- The rigid body of a load wheel; a soft tread is bonded round it, 250 mm in inside diameter and 150 mm wide.
- Runs on a 60 mm g6 shaft, held endwise between a 72 mm collar and a 76 mm spacer flange, 150 mm apart.
- Torque comes through a parallel key 18 × 11 × 110 that stands 4 mm above the shaft: 800 N m lasting, 1,200 N m for 2 s.
- Radial load 31 kN at about 1 rpm.
- The wheel must slide on along the shaft by hand, and the tread must run true to the bore.
- Mass counts: four of these go into a product with a tight limit.
- Quantity: 600 a year.

A solid disc of this size would weigh about 50 kg. Most of that does nothing, since the load only has to pass from rim to hub. Grey iron, sand cast, puts the metal where it is needed, and 600 a year carry the cost of a pattern.

A 20 mm web in the middle joins hub and rim, with a 65 mm deep pocket on each side. The pockets save about 28 kg. Their walls slope 3° so that the pattern draws, and 8 mm fillets ease the corners at the web. The rim is 13 mm thick at its edges and thickens toward the web.

The hub starts at 96 mm and keeps the full 150 mm length, so its faces meet collar and spacer. The 60 mm bore is H7 for a sliding fit, and its edges are chamfered. The keyway, 18.05 mm wide and 4.4 mm deep, is broached right through. At 1,200 N m the key presses with 40 kN / (92 × 3.5) = 124 MPa, acceptable for iron in short peaks. Outside, bore and hub faces are turned.

The model, in CadQuery:

```python
"""Wheel core."""

import math
import cadquery as cq

LEAD_IN = 1
WHEEL_W = 150
CORE_D, RIM_BORE = 250, 224
HUB_D, WEB_T, CORE_DRAFT, CORE_FILLET = 96, 20, 3, 8
SEAT_D = 60
WHEEL_KEY = dict(b=18, h=11, length=110, shaft=7, hub=4.4)  # DIN 6885 A
WHEEL_KEYWAY = WHEEL_KEY["b"] + 0.05  # D10


def revolved(points):
    """A round piece, from the (diameter, z) corners of its half section."""
    return (
        cq.Workplane("XZ")
        .polyline([(d / 2, z) for d, z in points])
        .close()
        .revolve(360, (0, 0, 0), (0, 1, 0))
    )


def core_pocket():
    """The cast hollow between hub and rim on the +z side."""
    slope, deep = math.tan(math.radians(CORE_DRAFT)), (WHEEL_W - WEB_T) / 2
    return (
        revolved([
            (HUB_D + 2 * deep * slope, WEB_T / 2), (RIM_BORE - 2 * deep * slope, WEB_T / 2),
            (RIM_BORE, WHEEL_W / 2), (HUB_D, WHEEL_W / 2)])
        .faces("<Z")
        .edges("%CIRCLE")
        .fillet(CORE_FILLET)
    )


half = WHEEL_W / 2
pocket = core_pocket()
keyway = cq.Workplane("XY").box(
    SEAT_D / 2 + WHEEL_KEY["hub"], WHEEL_KEYWAY, WHEEL_W, centered=(False, True, True))

core = (
    revolved([
        (SEAT_D + 2 * LEAD_IN, -half), (CORE_D, -half), (CORE_D, half), (SEAT_D + 2 * LEAD_IN, half),
        (SEAT_D, half - LEAD_IN), (SEAT_D, LEAD_IN - half)])
    .cut(pocket)
    .cut(pocket.mirror("XY"))
    .cut(keyway)
)

result = core
```
